- Four of these posts hold apart the two round plastic flanges of a robot arm's base and carry the whole arm.
- The flanges' facing surfaces are flat and 138 mm apart.
- Positions: 133 mm from the base axis, 90 degrees apart. Each flange has a 5.3 mm hole there, countersunk on its outer side for an M5 head 11.2 mm across.
- A thin drum wall that carries nothing surrounds the posts; its inside radius is 139.5 mm.
- Loads on the set of four: 20 N m of overturning and 10.4 N m of twist about the base axis.
- Dry indoor use; the base is opened for service.
- 800 a year.

Twist governs. Shared by four posts at 133 mm radius, 10.4 N m pushes each sideways with 20 N. With both ends held, that bends a post with 20 × 69 = 1,380 N mm. In a 12 mm bar this is about 8 MPa. Overturning adds only 20 / (2 × 0.133) = 75 N along the most loaded post.

The 12 mm diameter also suits the flanges. After a 0.4 mm chamfer the end face is 11.2 mm across, as wide as the screw's head, so the plastic is gripped over the same width on both sides. The post still clears the drum wall by 0.5 mm.

I turn it from 6061 aluminium bar, faced to 138 mm so that all four stand equally high. Each end has an M5 thread 13 mm deep. Separate threads let one flange come off while the other stays tight.

The part in OpenSCAD (millimetres):

```openscad
// Base post.

$fn = 96;

PITCH = 0.8;  // M5
LEAD_IN = 0.4;
DRUM_CLEAR = 138;
POST_D = 12;
SHAFT_THREAD = 13;

length = DRUM_CLEAR;
m = 5;
depth = SHAFT_THREAD;
d = POST_D;
eps = 0.01;

// Round bar standing on z = 0, chamfered at both ends.
module bar(d, length, lead_in) {
    r = d / 2;
    rotate_extrude()
        polygon([
            [0, 0],
            [r - lead_in, 0],
            [r, lead_in],
            [r, length - lead_in],
            [r - lead_in, length],
            [0, length]
        ]);
}

// Blind thread; the mouth's z points out of its hole.
module tapped(m, pitch, depth) {
    translate([0, 0, -depth])
        cylinder(d = m, h = depth + eps);
    translate([0, 0, -depth - 3 * pitch])
        cylinder(d = m - pitch, h = depth + 3 * pitch);
}

difference() {
    bar(d, length, LEAD_IN);
    translate([0, 0, length])
        tapped(m, PITCH, depth);
    rotate([180, 0, 0])
        tapped(m, PITCH, depth);
}
```
